Three cranks in a robot reducer are driven together by one central pinion. This gear sits on a crank.

- Pinion: module 1, 18 teeth, 20°, 46.5 mm from the crank's axis; 2.9 N m to each gear at rated load, 14 N m in a shock.
- Crank: external involute spline, 14 teeth, module 1.25, 25°, profile shift +0.3, teeth cut 0.02 mm thin, topped at 19 mm. Circlips hold the hub between faces 6.2 mm apart. One tooth is marked, and the gear must go on in a fixed relation to it.
- Neighbouring gears: axes 80.5 mm away.
- Pocket: 79 mm across. Its floor lies 2 mm below the lower hub face, and it is open for 15 mm above that face.
- Tooth play adds to the robot's lost motion, divided by 40.
- Pinion speed 2,515 rpm, in grease. 36,000 a year.

The centre distance settles the teeth: 2 × 46.5 − 18 = 75. At module 1 the gear is 77 mm across and clears both its pocket and its neighbours.

The tooth force is small, 2.9 / 0.009 = 320 N, so a 7 mm face is enough. A recess 39 mm across and 0.8 deep brings the hub to the 6.2 mm between the circlips.

The blank is forged in 16MnCr5, turned, broached for the spline and hobbed, then carburised for wear. The teeth are cut 0.07 mm thin, because the quench may take up 0.05 of that. At the 37.5 mm pitch radius, divided by 40, this costs 0.16 arcminutes at the output. The quench moves the spline too, so after hardening each gear is paired with a crank that it fits with 0.02 mm of play. At the spline's 8.75 mm pitch radius that costs another 0.2 arcminutes.

A 1 mm dot beside one spline gap shows where the crank's marked tooth goes. The hob is timed to it, so all gears are alike. The bore has a lead-in underneath.

The model, in build123d:

```python
"""Spur gear."""

import math
from build123d import *

LEAD = 1  # lead-in of the bore
MODULE = 1
GEAR_TEETH = 75
PRESSURE_ANGLE = 20
BACKLASH = 0.07  # outlasts the 0.05 that the quench may take
GEAR_D = MODULE * (GEAR_TEETH + 2)
GEAR_W = 7
RECESS_D = 39
RECESS_DEPTH = 0.8
HUB_W = GEAR_W - RECESS_DEPTH
TIMING_AT = (11, 0)  # a dot by the spline gap that takes the crank's marked tooth
TIMING_D = 1
SPLINE_TEETH = 14
SPLINE_MODULE = 1.25
SPLINE_ANGLE = 25  # from the crank's hob, the nearest to the usual 30 degrees
SPLINE_SHIFT = 0.3
SPLINE_D = 19
HUB_BORE = 16
HUB_ROOT = SPLINE_D + 0.4
UP = (Align.CENTER, Align.CENTER, Align.MIN)


def polar(radius, angle):
    return radius * math.cos(math.radians(angle)), radius * math.sin(math.radians(angle))


def flank(module, teeth, angle, root, tip, shift=0, thinner=0):
    """(radius, degrees from the tooth's middle) along an involute flank, from root to tip."""
    alpha = math.radians(angle)
    base = module * teeth / 2 * math.cos(alpha)
    half = (module * (math.pi / 2 + 2 * shift * math.tan(alpha)) - thinner) / (module * teeth) + math.tan(alpha) - alpha
    radii = [(root + (tip - root) * k / 4) / 2 for k in range(5)]
    rolls = [math.acos(min(base / radius, 1)) for radius in radii]
    return [(radius, math.degrees(half - math.tan(roll) + roll)) for radius, roll in zip(radii, rolls)]


GEAR_FLANK = flank(MODULE, GEAR_TEETH, PRESSURE_ANGLE, GEAR_D - 4.5 * MODULE, GEAR_D, thinner=BACKLASH)
HUB_FLANK = flank(SPLINE_MODULE, SPLINE_TEETH, SPLINE_ANGLE, HUB_BORE, HUB_ROOT, SPLINE_SHIFT)


def toothed_outline(teeth, side):
    """A wheel with that flank on both sides of each tooth, and a tooth on +x."""
    (root, foot), (tip, land), step = side[0], side[-1], 360 / teeth
    with BuildSketch() as wheel:
        with BuildLine():
            for middle in (k * step for k in range(teeth)):
                Spline(*[polar(radius, middle - angle) for radius, angle in side])
                CenterArc((0, 0), tip, middle - land, 2 * land)
                Spline(*[polar(radius, middle + angle) for radius, angle in reversed(side)])
                CenterArc((0, 0), root, middle + foot, step - 2 * foot)
        make_face()
    return wheel.sketch


with BuildPart() as gear:
    with BuildSketch():
        add(toothed_outline(GEAR_TEETH, GEAR_FLANK))
        add(toothed_outline(SPLINE_TEETH, HUB_FLANK), mode=Mode.SUBTRACT)  # timed to the tooth on +x
    extrude(amount=GEAR_W)
    with Locations((0, 0, HUB_W)):
        Cylinder(RECESS_D / 2, RECESS_DEPTH, align=UP, mode=Mode.SUBTRACT)
    Cone(HUB_BORE / 2 + LEAD, HUB_BORE / 2 - LEAD, 2 * LEAD, align=UP, mode=Mode.SUBTRACT)  # lead-in
    with Locations((*TIMING_AT, HUB_W)):
        Hole(TIMING_D / 2, TIMING_D / 2)

result = gear.part
```
